Please design the top panel of a wall-hung steel cabinet, indoors, IP54. It closes the top and forms the upper part of the sealing frame that the door's foam bead presses on.

Measure from the wall plane, the cabinet's top plane and its centreline. The body is one folded 1.5 mm sheet, its bends 1.5 mm in inside radius. Its back's inner face is 1.5 mm from the wall and its side walls are 397 mm apart inside. Its front frame has its outer face 178 mm from the wall. In the top 19 mm the frame's two strips stop 359 mm apart. Below that, side lips with inner faces 353 mm apart stand forward to 195.5 mm. The bead is 8 mm wide and runs 19.75 mm below the top plane, and needs a continuous edge at 195.5 mm. The panel ends flush with the top and closes against the body all round. Volume is 1,000 a year.

The panel has to close the top and carry the sealing edge across without a step. I make it from one 1.5 mm DC01 sheet, the body's own thickness, so the lips line up. It is laser cut, folded twice, welded to the body and then powder coated.

The top is 397 mm wide and fits between the side walls. The first bend turns it down as the front frame, the second turns it forward as a lip ending 195.5 mm from the wall, centred under the bead. The lip stands 17.5 mm proud of the frame, so water on the frame runs along a gutter and not into the cabinet.

The folded part is 359 mm long, to meet the body's strips. Small cut-outs shorten the lip to 353 mm, so it fits between the side lips. Beside the bend, an 18.3 mm ear on each side closes the corner up to the frame's back. A 0.7 mm slit keeps the ear free of the bend.

Folding leaves two openings into the cabinet at each front corner: the slit in the top, and a hole 3 mm wide and 1.5 mm high in the gutter, where the lip is cut back. Left open, they would let water in and IP54 would be lost. So I have the panel MIG welded to the body all round without a break, and the weld fills both. Each is 1.5 mm one way and at most 3 mm the other, which the weld can bridge in 1.5 mm sheet with a copper bar held behind. It is ground flush before coating, and a lamp inside the cabinet then shows any pinhole while it can still be welded.

The part in build123d (millimetres):

```python
"""Roof."""

from build123d import *

WIDTH = 400
DEPTH = 200
SHEET = 1.5  # also the inside radius of its bends
BODY_DEPTH, RIM, END_RIM, LIP_Z = 178, 22, 19, 195.5  # the rim at the sides, and at roof and floor
RELIEF = 0.7  # slit beside the bend; the weld fills it
LIP_X = WIDTH / 2 - RIM


def drafted(sketch, plane, amount, angle, mode=Mode.ADD):
    """Extrudes a sketch from its plane, with draft on the sides."""
    bodies = extrude(sketch, amount, dir=plane.z_dir, mode=Mode.PRIVATE).solids()
    if angle:
        bodies = [body.draft(body.faces() - body.faces().filter_by(plane), plane, angle if amount > 0 else -angle) for body in bodies]
    add(bodies, mode=mode)


def pad(size, start, end, at=((0, 0),), draft=0, plane=Plane.XY, mode=Mode.ADD):
    """Extrudes a circle (d) or a rectangle (w, h[, r]) at each place; draft narrows it toward its end."""
    with BuildSketch(plane.offset(start)) as outline:
        with Locations(*at):
            if not isinstance(size, tuple):
                Circle(size / 2)
            elif len(size) == 2:
                Rectangle(*size)
            else:
                RectangleRounded(*size)
    drafted(outline.sketch, plane.offset(start), end - start, draft, mode)


def pocket(*sizes, **more):
    pad(*sizes, **more, mode=Mode.SUBTRACT)


def folded(plane, *corners, t=SHEET):
    """Section of a sheet that is bent at the corners of its middle line, with an inside radius of t."""
    with BuildSketch(plane) as section:
        with BuildLine():
            FilletPolyline(*corners, radius=1.5 * t)
        trace(line_width=t)
    return section.sketch


def rim_corners(wall, rim):
    """Middle line of the body's front: wall, front face, raised sealing lip."""
    side, lip, front = wall - SHEET / 2, wall - rim - SHEET / 2, BODY_DEPTH - SHEET / 2
    return [(side, front), (lip, front), (lip, LIP_Z)]


def both_sides(corners):
    return [(-x, z) for x, z in reversed(corners)] + corners


with BuildPart() as roof:
    extrude(folded(Plane.YZ, (-SHEET / 2, SHEET), *rim_corners(0, END_RIM)), LIP_X + SHEET, both=True)
    pocket((4 * SHEET, 4 * SHEET), BODY_DEPTH - SHEET, DEPTH, [(s * (LIP_X + SHEET), -END_RIM - SHEET) for s in (-1, 1)])  # the weld fills the hole this leaves in the gutter
    pad((WIDTH - 2 * SHEET, BODY_DEPTH - 3 * SHEET, SHEET), 0, SHEET, [(0, (BODY_DEPTH - SHEET) / 2)], plane=Plane.XZ)
    ear = RIM - 2 * SHEET - RELIEF  # closes the corner up to the shell's front
    pad((ear, 10, SHEET), 0, SHEET, both_sides([((WIDTH - ear) / 2 - SHEET, BODY_DEPTH - SHEET - 5)]), plane=Plane.XZ)

result = roof.part
```
